Wheel for a self-propelled trolley that measures railway track. Low weight matters, because people lift the trolley. Axial positions count outward from the wheel's back face.

- Rail: the axle runs 170 mm above the rail top. The rail's middle is normally at 70 mm and its crown radius is 300 mm. On wide track the rail's inner edge moves out to 78 mm, and 20 mm of tread must still rest on it.
- Flange: 32 mm thick, measured 10 mm below the tread as in EN 13715.
- Hub: an insulating washer's face at 80 mm, with a Ø25 spigot 7.5 mm long. Six Ø6.8 sleeves on a 40 mm circle; three Ø9 drive bushes, 7.8 long, on a 42 mm circle, midway between sleeves.
- A Ø66 bearing housing reaches 56 mm into the wheel.
- A guard curves round the axle at 200 mm radius.
- Load 810 N; torque 40 N·m at peak.
- Rain, grit and steel rail; 24 a year.

Low weight and a hard running surface lead to 7075-T6 with 40 µm of hard anodising. The wheel is turned in one section, then its windows are milled and its drive holes reamed. On the rail's crown, 810 N gives a contact pressure of about 220 MPa (Hertz, with an effective modulus of 60 GPa).

The hub seat at 80 mm makes the wheel dished, which leaves room for the bearing housing. The disc is 8 mm thick and stands close to the normal contact at 70 mm. A width of 105 with a 2 mm edge leaves 105 − 2 − 78 = 25 mm of tread on wide track.

The tread tapers 1:40. The flange is Ø390, 5 mm inside the guard, and its back is hollowed to an 8 mm wall to save weight. Twelve slanted spokes, 13 wide, remain between the windows.

The drive bushes carry 40 / (3 × 0.021) = 635 N each, which is 9 MPa on the wheel's holes.

The model, in CadQuery:

```python
"""Wheel."""

import math
import cadquery as cq

BACK_TO_BACK, RAIL_X = 1360, 750  # standard gauge: between the wheels' backs, and to the middle of a rail head
TREAD_D, FLANGE_D, TREAD_CONE = 340, 390, 1 / 40
FLANGE_T, FLANGE_ANGLE, FLANGE_WALL = 32, 70, 8  # EN 13715: 1424 over the flanges, 10 below the tread; their backs are hollow
WHEEL_W = 105
RIM_BORE, RECESS_D, DISC_Z, DISC_T, WHEEL_BORE = 330, 318, 80, 8, 25
SPOKES, SPOKE_W, SPOKE_OFFSET, SPOKE_RADII, WINDOW_R = 12, 13, 35, (62, 154), 4.5
WHEEL_PCD = 40
WHEEL_SCREWS = 6
WHEEL_HOLE = 7
DRIVE_PCD = 42
DRIVE_PINS = 3
DRIVE_BUSH_D = 9


def polar(radius, degrees):
    return radius * math.cos(math.radians(degrees)), radius * math.sin(math.radians(degrees))


def on_flange(r, under=0):
    """A point of the flange's working face, or so far under it."""
    return r, FLANGE_T - under - (r - TREAD_D / 2 - 10) / math.tan(math.radians(FLANGE_ANGLE))


def on_tread(z):
    return TREAD_D / 2 + (RAIL_X - BACK_TO_BACK / 2 - z) * TREAD_CONE, z


TIP_R, HOLLOW_R = FLANGE_D / 2, FLANGE_D / 2 - FLANGE_WALL
WHEEL_SECTION = [
    (WHEEL_BORE / 2, DISC_Z), (RIM_BORE / 2 - 4, DISC_Z), (RIM_BORE / 2, DISC_Z - 4), (RIM_BORE / 2, FLANGE_T + 3), on_flange(RIM_BORE / 2 + 4, FLANGE_WALL),
    on_flange(HOLLOW_R - 3, FLANGE_WALL), (HOLLOW_R, 19), (HOLLOW_R, 1), (HOLLOW_R + 1, 0),
    (TIP_R - 4, 0), (TIP_R, 4), (TIP_R, 19), (TIP_R - 2, 25), on_flange(TIP_R - 6), on_flange(TREAD_D / 2 + 6), (TREAD_D / 2 + 2.5, 37), on_tread(43),
    on_tread(WHEEL_W - 2), (TREAD_D / 2 - 3, WHEEL_W), (RECESS_D / 2 + 2, WHEEL_W), (RECESS_D / 2, WHEEL_W - 2),
    (RECESS_D / 2, DISC_Z + DISC_T + 4), (RECESS_D / 2 - 4, DISC_Z + DISC_T), (WHEEL_BORE / 2, DISC_Z + DISC_T)]


def spoke_window():
    """The opening between two neighbouring spokes, as deep as the disc."""
    inner, outer = SPOKE_RADII
    start_in, start_out = [math.degrees(math.asin((SPOKE_OFFSET + SPOKE_W / 2) / r)) for r in SPOKE_RADII]
    end_in, end_out = [360 / SPOKES + math.degrees(math.asin((SPOKE_OFFSET - SPOKE_W / 2) / r)) for r in SPOKE_RADII]
    return (
        cq.Workplane("XY", origin=(0, 0, DISC_Z))
        .moveTo(*polar(inner, start_in))
        .lineTo(*polar(outer, start_out))
        .threePointArc(polar(outer, (start_out + end_out) / 2), polar(outer, end_out))
        .lineTo(*polar(inner, end_in))
        .threePointArc(polar(inner, (start_in + end_in) / 2), polar(inner, start_in))
        .close()
        .extrude(DISC_T)
        .edges("|Z")
        .fillet(WINDOW_R)
    )


window = spoke_window()
wheel = cq.Workplane("XZ").polyline(WHEEL_SECTION).close().revolve(360, (0, 0, 0), (0, 1, 0))
for k in range(SPOKES):
    wheel = wheel.cut(window.rotate((0, 0, 0), (0, 0, 1), 360 * k / SPOKES))

wheel = (
    wheel.copyWorkplane(cq.Workplane("XY", origin=(0, 0, DISC_Z + DISC_T)))
    .polarArray(WHEEL_PCD / 2, 0, 360, WHEEL_SCREWS)
    .hole(WHEEL_HOLE, DISC_T + 3)  # each takes an insulating sleeve
    .polarArray(DRIVE_PCD / 2, 180 / WHEEL_SCREWS, 360, DRIVE_PINS)
    .hole(DRIVE_BUSH_D, DISC_T + 3)
)

result = wheel
```
